Six suction cups on a climbing robot each need the same trickle of water from one supply tube. Design the distributor.

- It lies on a flat frame face; datum: a point on this face, x along the frame's lower edge.
- The frame has M4 threads at (0, 10.5) and (−17, −10.5). Its edges are at y = −20 and x = 58.
- Inlet: a G1/4 elbow at x = −36, pointing away from the frame, with 7 mm of thread.
- Outlets: six M5 fittings for 4 mm tube, 10 mm across flats, with 4 mm of thread, also pointing away from the frame.
- Supply up to 6 bar. Each cup should get about 1 L/min at a drop of 2 bar, wherever it sits on the line.
- Tap water inside, spray outside.
- Two a year.

Equal shares come from making the outlets by far the largest resistance. One wide gallery feeds six small jets.

The body is a block of 6061-T6, 112 x 30 x 24 mm, milled, drilled and anodised. The gallery is 8.8 mm across and 105 mm deep, drilled from one end, which is tapped G1/8 for a plug. At 6 L/min the water runs at 1.6 m/s there; that is worth about 0.01 bar, nothing beside the 2 bar at the jets.

Under each M5 thread a 1.2 mm hole meters the flow: 1.13 mm² at 20 m/s, with a discharge factor of 0.7, passes 0.95 L/min. The jets sit below the fittings, so they can be cleaned with a wire.

The outlets are 13 mm apart, which leaves room to turn 10 mm hexagons. The two M4 screws pass on either side of the gallery, with almost 4 mm of metal between.

The part in build123d (millimetres):

```python
"""Water manifold."""

import math
from functools import cache
from build123d import *

UP, DOWN = (Align.CENTER, Align.CENTER, Align.MIN), (Align.CENTER, Align.CENTER, Align.MAX)
PITCH = {3: 0.5, 4: 0.7, 5: 0.8, 6: 1, 8: 1.25, 9.73: 0.907, 10: 1.25, 12: 1.5, 13.16: 1.337, 16: 1.5, 20: 1.5, 22: 1.5}
CORE = {3: 2.5, 4: 3.3, 5: 4.2, 6: 5, 8: 6.8, 9.73: 8.8, 12: 10.5, 13.16: 11.8, 16: 14.5, 20: 18.5}  # tap drills
CLEAR = {3: 3.4, 4: 4.5, 5: 5.5, 6: 6.6, 22: 22.3}  # ISO 273 for M3 to M6; the last is for another part
G18, G14 = 9.73, 13.16  # G1/8 and G1/4, ISO 228
WATER_BLOCK = (112, 30, 24)
WATER_SCREWS = [(0, 10.5), (-17, -10.5)]
GALLERY_D, GALLERY_H, GALLERY_DEPTH, WATER_TAP, PORT_TAP, OUTLET_PITCH = CORE[G18], 10, 105, 10, 5.5, 13
INLET_X = -36
JET_D = 1.2  # meters 1 L/min to a cup at 2 bar
WATER_OUTLETS = [(OUTLET_PITCH * i - 17, 0) for i in range(6)]


def bore(d, depth):
    Cylinder(d / 2, depth, align=DOWN, mode=Mode.SUBTRACT)


def drilled_depth(d, depth):
    """How far the tap drill goes for a blind thread."""
    return depth + math.ceil(2.5 * PITCH[d])


def tapped(d, depth):
    bore(d, depth)
    bore(CORE[d], drilled_depth(d, depth))


def facing(point, normal):
    """A place on a face: holes made there go in against the normal."""
    return Plane(point, z_dir=normal).location


@cache
def make_water_manifold():
    """One gallery, plugged at -x, from the inlet to six outlets; a jet under each gives every cup the same share"""
    length, _, height = WATER_BLOCK
    with BuildPart() as manifold:
        Box(*WATER_BLOCK, align=UP)
        with Locations(facing((-length / 2, 0, GALLERY_H), (-1, 0, 0))):
            tapped(G18, WATER_TAP)
            bore(GALLERY_D, GALLERY_DEPTH)
        with Locations((INLET_X, 0, height)):
            tapped(G14, WATER_TAP)
        with Locations(*[(x, y, height) for x, y in WATER_OUTLETS]):
            tapped(5, PORT_TAP)
            bore(JET_D, height - GALLERY_H)
        with Locations(*WATER_SCREWS):
            Hole(CLEAR[4] / 2, height)
    return manifold.part


result = make_water_manifold()
```
